Water may come through the button and microphone openings of a cleaning robot. This piece keeps it off the main board. Heights are above the board's top; x, y are from the robot's centre.

- Board: about 192 x 82 mm with slanted front corners, held by four 2.2 mm screws at (±62, 78), (-12, 100) and (13, 124). The same screws should hold this piece.
- Deck above: underside at 9.6 mm.
- Microphones on the board at (±24, 122) and (0, 80.5) must hear through the deck.
- Button stems, 3.2 mm at the tip, come down at (0, 100.25) and (0, 119.75).
- A range sensor, 10 x 6 x 2.4 mm, stands on this piece at (0, 145.3), close under a window at 11.9 mm. Its lead goes forward to the board.
- The battery's plug at (-91.5, 100.8) needs 12 x 16 mm, up to the deck.
- 200,000 a year.

With the deck at 9.6 mm, I put the sheet as high as its rims allow: 1.4 mm thick, top at 8.3 mm, with rims up to 9.3 mm. That leaves 6.9 mm for components, and the tallest must stay under it. A 1 mm pad brings the range sensor to 0.2 mm under its window.

Polycarbonate is tough at this thickness, and being clear it lets the line see the plugs below. The outline follows the board, 0.6 mm inside its edge.

Four hollow posts reach down to the board. The screws' heads sit at the bottom of them, so short screws clamp cover and board together and no head stands up under the deck.

Over each microphone a tube of 4.4 mm bore runs down to 2.2 mm above the board. It leads the sound. The stems get 4.4 mm holes, the sensor's lead a 7 x 3.4 mm slot, and the battery's plug a notch in the edge. These openings are the cover's weak points, so a splash test has to prove it.

The tubes lie right under the microphone openings and, left open, would lead water down as well as sound. So a watertight acoustic membrane, 8 mm across, is stuck over the top of each.

From a flat sheet, water would run into the stem holes and the notch, and over the edge onto the board's rim and plugs. So rims 1 mm high stand round the edge, the notch, the stem holes and the screws' posts. The range sensor, stuck to its pad, closes the slot for its lead. Level, the sheet holds about 11 ml; on a slope it holds less, and any more runs over the edge onto the board. The splash test must therefore include a tilted robot.

The part in CadQuery (millimetres):

```python
"""Splash cover. z is the height above the floor; the board's top lies at z = 65.1."""

import math
import cadquery as cq

DRAFT = 0.6
SMALL = 2.2  # thread-forming screws, ISO 7049
CLEAR = {SMALL: 2.5}
SIDES = (1, -1)  # right, left
TOP_WINDOW_Y = 145.3
BUTTON_Y = 110
BUTTON_L = 39
MICROPHONES = [(-24, 122), (24, 122), (0, 80.5)]
BOARD_Z, BOARD_T = 63.5, 1.6
BOARD = [(-96, 70), (96, 70), (96, 104), (62, 112), (46, 136), (20, 152), (-20, 152), (-60, 134), (-96, 108)]
BOARD_SCREWS = [(-62, 78), (62, 78), (-12, 100), (13, 124)]
SOCKETS = {"battery": (-96, 100.8)}  # where each mouth lies on the board's edge
PLUG_ROOM = (12, 16, 1)
SPLASH_Z = 72
SPLASH_T = 1.4
SPLASH_RIM = 1  # height and width of the rims that keep water on the sheet


def board_prism(grow, z0, z1):
    """The board's outline with its corners rounded to 2, offset by grow."""
    outline = cq.Workplane("XY").polyline(BOARD).close().val()
    outline = outline.fillet2D(2, outline.Vertices())
    return cq.Workplane("XY").add(outline.offset2D(grow)).toPending().extrude(z1 - z0).translate((0, 0, z0))


def pane(w, h, r, z0, z1, at=(0, 0)):
    """An upright block with rounded corners."""
    block = cq.Workplane("XY").box(w, h, z1 - z0, centered=(True, True, False)).edges("|Z").fillet(r)
    return block.translate((at[0], at[1], z0))


def pegs(points, d, z0, z1, draft=DRAFT):
    """Round pins, d across at their free end z1 and drafted toward their root z0."""
    height, root, way = abs(z1 - z0), cq.Vector(0, 0, z0), cq.Vector(0, 0, z1 - z0)
    if draft:
        pin = cq.Solid.makeCone(d / 2 + height * math.tan(math.radians(draft)), d / 2, height, root, way)
    else:
        pin = cq.Solid.makeCylinder(d / 2, height, root, way)
    return cq.Workplane("XY").pushPoints(points).eachpoint(lambda at: pin.moved(at))


def plug_room(z0, z1, grow=0):
    x, y = SOCKETS["battery"]
    w, h, r = PLUG_ROOM
    return pane(w + 2 * grow, h + 2 * grow, r + grow, z0, z1, (x + 4.5, y))


def make_splash_cover():
    top, board = SPLASH_Z + SPLASH_T, BOARD_Z + BOARD_T
    rim = top + SPLASH_RIM

    # rims stay round the edge and the battery plug's notch
    cover = board_prism(-0.6, SPLASH_Z, rim).cut(
        board_prism(-0.6 - SPLASH_RIM, top, rim).cut(plug_room(top, rim, SPLASH_RIM))
    )

    cover = (
        cover.union(pegs(BOARD_SCREWS, 7.6, SPLASH_Z, board))
        .union(pegs(BOARD_SCREWS, 7.6, top - 1, rim))
        .cut(pegs(BOARD_SCREWS, 4.8, rim, board + SPLASH_T))
        .cut(pegs(BOARD_SCREWS, CLEAR[SMALL], rim, board, 0))
    )

    # sound tubes; a watertight acoustic membrane, 8 across, is stuck over each
    cover = cover.union(pegs(MICROPHONES, 6.6, SPLASH_Z, board + 2.2)).cut(pegs(MICROPHONES, 4.4, top, board))

    buttons = [(0, BUTTON_Y + side * BUTTON_L / 4) for side in SIDES]
    cover = cover.union(pegs(buttons, 4.4 + 2 * SPLASH_RIM, top - 1, rim)).cut(pegs(buttons, 4.4, rim, SPLASH_Z, 0))

    # the range sensor's pad, and a slot for its lead
    window = (0, TOP_WINDOW_Y)
    cover = cover.union(pane(10, 6, 0.5, top - 1, rim, window)).cut(pane(7, 3.4, 0.5, SPLASH_Z, rim, window))

    return cover.cut(plug_room(SPLASH_Z, rim))


result = make_splash_cover()
```
